Everything that feeds, slits and cuts a plastic tube beside a saw blade stands on this part. The datum is the blade's foremost tooth, x right, y towards the blade's centre.

- Support below: M6 threads at x = 14, 45 and 76, y = −44.5.
- 57 mm stepper, hanging at (−69.2, −61.7): pilot 38.1, screws 47.14 square.
- Cutter cylinder: M4 at (17.9, −86.5) and (39.9, −124.6).
- Anvil pin, 8 mm, clamped from the blade's side: (−54.3, −23.5).
- Tube guides: M4 at (−31.1, −31.7), (−10.3, −19.7), (−64.6, −29.1) and (−68.9, −21.7).
- Idler lever: pivot M5 at (−124, −25), plunger M4 at (−105, −19) and (−85, −19).
- Pulley block below: M4 at (−169, −36) and (−151, −36).
- Guide eye below: M6 at (−220, −49).

The tube runs 11 mm above the guides' feet. A turntable passes 22 mm below the tube. Shims shift the deck 1 mm either way. The cutter pushes 314 N against the anvil, 12.5 mm up. Sixty a year.

One flat plate keeps tube, knife and slitter in line, so I laser-cut the deck in one piece from S235. Drilling, tapping and countersinking follow.

Only 11 mm lie between the guides' feet and the turntable. An 8 mm plate leaves 3 mm, or 2 mm with the thinnest shim. The knife's force closes inside the plate between cylinder and anvil, as a bending moment of 314 × (12.5 + 4) = 5.2 N m, and does not reach the support.

The three M6 screws to the support and the two for the pulley block are countersunk, so the top stays clear. The stepper gets a 38.4 mm hole for its pilot. An M4 thread runs in from the rear edge to clamp the anvil's pin. I step that edge back to y = −7 there, which shortens the thread to 12.5 mm. The outline follows the tools and narrows to an arm for the guide eye.

The part in FreeCAD (millimetres):

```python
"""Tool deck."""

import math

import FreeCAD as App
import Part
from FreeCAD import Vector

CLEAR = {3: 3.4, 4: 4.5, 5: 5.5, 6: 6.6, 8: 9, 10: 11, 12: 13.5}


def grid(a, b, x=0, y=0):
    """The corners of a rectangle a by b about (x, y)."""
    return [(x + i * a / 2, y + j * b / 2) for i in (-1, 1) for j in (-1, 1)]


def polar(r, degrees, x=0, y=0):
    return x + r * math.cos(math.radians(degrees)), y + r * math.sin(math.radians(degrees))


def moved(points, x=0, y=0):
    return [(a + x, b + y) for a, b in points]


AXIS_Y = 610
NEST_R = 240
BLADE_D = 355
WORK_Y = AXIS_Y - NEST_R
RIM_Y = WORK_Y - BLADE_D / 2
UPRIGHT_Y = 148
DECK_T = 8
DECK_XS = (14, 45, 76)
FEED_AT = (2, -1)
FEED_ANGLE = 30
DECK_STEP_Y = -7
DECK = [(-228, -57, 4), (-212, -57, 4), (-212, -42, 4), (-104, -42, 8), (-104, -96, 6), (-4, -96, 8), (36, -150, 6), (116, -104, 6), (116, 0, 6), (-32, 0, 8), (-44, DECK_STEP_Y, 8), (-128, DECK_STEP_Y, 8), (-148, -28, 8), (-228, -28, 4)]


def feed(u, v):
    """A point so far along and across the feed line."""
    return polar(v, FEED_ANGLE + 90, *polar(u, FEED_ANGLE, *FEED_AT))


NIP_U = -92
KNIFE_U = -60
FEED_GUIDE_US = (-77.5, -66)
ROLLER_AT = feed(NIP_U, -17)
ANVIL_AT = feed(KNIFE_U, 8.7)
CUTTER_AT = feed(KNIFE_U + 31, -54)
PIVOT_AT = (-124, -25)
PLUNGER_AT = (-95, -19)
PLUNGER_SCREWS = [(-10, 0), (10, 0)]
ANVIL_PIN = 8
STEPPER_HOLES = grid(47.14, 47.14)
SHOE_SCREWS = [(-44, -10), (-20, -10)]
FEED_GUIDE_SCREWS = [(sum(FEED_GUIDE_US) / 2, v) for v in (9, 17.5)]
TWIN_HOLES = [(-28, 0), (-72, 0)]
HANGER_AT = (-160, -36)
HANGER_XS = (-9, 9)
DECK_GUIDE = (-220, -49)


def holes(points, d):
    """Cutters for holes through the deck."""
    return [Part.makeCylinder(d / 2, DECK_T, Vector(x, y, 0)) for x, y in points]


def countersunk(points, m):
    """For ISO 10642 heads."""
    depth = 0.62 * m
    heads = [Part.makeCone(m / 2, 1.12 * m, depth, Vector(x, y, DECK_T - depth)) for x, y in points]
    return holes(points, CLEAR[m]) + heads


def outline(points):
    """A face through corners (x, y, radius)."""
    corners = [Vector(x, y, 0) for x, y, _ in points]
    arcs = []
    for i, (_, _, r) in enumerate(points):
        corner = corners[i]
        back = (corners[i - 1] - corner).normalize()
        ahead = (corners[(i + 1) % len(corners)] - corner).normalize()
        half = back.getAngle(ahead) / 2
        inward = (back + ahead).normalize()
        length = r / math.tan(half)
        arcs.append((corner + back * length, corner + inward * (r / math.sin(half) - r), corner + ahead * length))
    edges = []
    for i, (start, middle, end) in enumerate(arcs):
        edges.append(Part.Arc(start, middle, end).toShape())
        edges.append(Part.LineSegment(end, arcs[(i + 1) % len(arcs)][0]).toShape())
    return Part.Face(Part.Wire(edges))


DECK_SCREWS = [(x, UPRIGHT_Y - RIM_Y) for x in DECK_XS]
HANGER_SCREWS = [(x, 0) for x in HANGER_XS]


def make_tool_deck():
    deck = outline(DECK).extrude(Vector(0, 0, DECK_T))
    cutters = holes([ROLLER_AT], 38.4)  # for the pilot of a 57 mm stepper
    cutters += holes(moved(STEPPER_HOLES, *ROLLER_AT), 4)
    cutters += countersunk(moved(HANGER_SCREWS, *HANGER_AT), 4)
    cutters += countersunk(DECK_SCREWS, 6)
    cutters += holes([feed(*p) for p in SHOE_SCREWS + FEED_GUIDE_SCREWS] + [polar(u, FEED_ANGLE + 90, *CUTTER_AT) for u, _ in TWIN_HOLES], 4)
    cutters += holes(moved(PLUNGER_SCREWS, *PLUNGER_AT), 4)
    cutters += holes([PIVOT_AT], 5)
    cutters += holes([DECK_GUIDE], 6)
    cutters += holes([ANVIL_AT], ANVIL_PIN)
    cutters.append(Part.makeCylinder(2, DECK_STEP_Y - ANVIL_AT[1], Vector(ANVIL_AT[0], DECK_STEP_Y, DECK_T / 2), Vector(0, -1, 0)))
    return deck.cut(cutters)


result = make_tool_deck()
Part.show(result)
```
